A cover is needed over a stretch of two-lane tube track, to keep hands and dust out but leave the tubes in view.

Take x from the tower's wall, y from the cabinet's middle, z from the top of the side skirts, on which the cover stands. The skirts' outer faces are at y -150 and 150. Its two end walls, 1 mm sheet, become part of it; they screw against blocks whose outer faces are at x 7 and 265. The lanes run at y -85 and 65, and tubes reach up to z 104.

An air cylinder stands in the front face at x 152, 60 wide and up to z 85. The cover must lift straight off past it. A flat clear pane will be stuck under the top, lapping its opening by 10 mm. Staff wipe it daily and lean on it. Annual quantity 100.

The cover is one strip of 1 mm DC01 steel, laser cut flat, then rolled into an arch 300 wide, 152 high and 260 long. That length puts its end walls against the blocks. They are welded in and brace the thin sheet, and the whole is powder coated.

The shoulders have a radius of 55: no sharp edge for whoever leans there, and nothing for a cloth to catch. They leave a flat top 190 wide. The window is 198 x 156, so that the pane's lap, 176 wide in all, still lies on flat metal. The rear lane shows through it; the front one, centred 7 mm outside its edge, shows fully only from the rear.

A notch 84 wide in the front clears the cylinder by 12 mm on each side and by 10 above. It is open at the bottom, so the cover lifts straight off.

The part in build123d (millimetres):

```python
"""Inner hood. Here x = 0 is the cover's middle, 136 from the tower's wall, and z = 0 is the floor, 845 below the skirts' top."""

import math
from build123d import *

SKIN = 1
SKIRT_Z = 845
HOOD_Z = 997
TRACK_D = 300
HOOD_R = 55
INNER_HOOD = (6, 266)
HOOD_WINDOW_W, HOOD_WINDOW_IN, NOTCH = 156, 31, (84, 940)
STATIONS = (152, 427)
X, Y, Z = Vector(1, 0, 0), Vector(0, 1, 0), Vector(0, 0, 1)
CUT = Mode.SUBTRACT


def around(size, middle=0):
    return middle - size / 2, middle + size / 2


def path(points, closed=True):
    """Lines through the points (u, v); a third number rounds that corner."""
    corners, runs = [Vector(p[0], p[1]) for p in points], []
    for k, (p, here) in enumerate(zip(points, corners)):
        if len(p) < 3 or not p[2]:
            runs.append([here])
            continue
        a, b = (corners[k - 1] - here).normalized(), (corners[(k + 1) % len(corners)] - here).normalized()
        half = math.acos(a.dot(b)) / 2
        runs.append([here + a * (p[2] / math.tan(half)), here + (a + b).normalized() * (p[2] / math.sin(half) - p[2]), here + b * (p[2] / math.tan(half))])
    edges = []
    for run, following in zip(runs, runs[1:] + runs[:1] * closed):
        if len(run) == 3:
            edges.append(Edge.make_three_point_arc(*run))
        if (following[0] - run[-1]).length > 1e-6:
            edges.append(Edge.make_line(run[-1], following[0]))
    return Wire(edges)


def rectangle(u, v, radius=0):
    return [(u[0], v[0], radius), (u[1], v[0], radius), (u[1], v[1], radius), (u[0], v[1], radius)]


def inset(points, by):
    """An open line of points moved to its left, with its radii."""
    corners, moved = [Vector(p[0], p[1]) for p in points], []
    ways = [(b - a).normalized() for a, b in zip(corners, corners[1:])]
    for p, here, a, b in zip(points, corners, ways[:1] + ways, ways + ways[-1:]):
        spot = here + Z.cross(a + b) * (by / (1 + a.dot(b)))
        moved.append((spot.X, spot.Y, p[2] - math.copysign(by, a.cross(b).Z) if len(p) > 2 and p[2] else 0))
    return moved


def prism(axis, points, span, mode=Mode.ADD):
    """Extrudes an outline along an axis; its points are in the other two coordinates."""
    plane, way = {"x": (Plane.YZ, X), "y": (Plane.XZ, Y), "z": (Plane.XY, Z)}[axis]
    with BuildSketch(plane.offset(span[0] * plane.z_dir.dot(way)), mode=Mode.PRIVATE) as outline:
        add(Face(path(points)))
    extrude(outline.sketch, amount=span[1] - span[0], dir=way, mode=mode)


def fold(axis, points, thickness, span):
    """Bent sheet that lies to the left of the line; corners without a radius are bent to one thickness inside."""
    line = list(points)
    for k in range(1, len(line) - 1):
        (u0, v0), (u1, v1), (u2, v2) = (p[:2] for p in points[k - 1:k + 2])
        if len(line[k]) == 2:
            line[k] = (u1, v1, thickness * (2 if (u1 - u0) * (v2 - v1) > (v1 - v0) * (u2 - u1) else 1))
    prism(axis, line + inset(line, thickness)[::-1], span)


HOOD_PROFILE = [(TRACK_D / 2, SKIRT_Z), (TRACK_D / 2, HOOD_Z, HOOD_R), (-TRACK_D / 2, HOOD_Z, HOOD_R), (-TRACK_D / 2, SKIRT_Z)]


def lane_hood(span):
    length = span[1] - span[0]
    fold("x", HOOD_PROFILE, SKIN, around(length))
    prism("z", rectangle(around(length - 2 * HOOD_WINDOW_IN), around(HOOD_WINDOW_W), 6), (HOOD_Z - SKIN, HOOD_Z), CUT)


with BuildPart() as piece:
    lane_hood(INNER_HOOD)
    prism("y", rectangle(around(NOTCH[0], STATIONS[0] - sum(INNER_HOOD) / 2), (SKIRT_Z - 5, NOTCH[1]), 2), (-TRACK_D / 2, SKIN - TRACK_D / 2), CUT)

result = piece.part
```
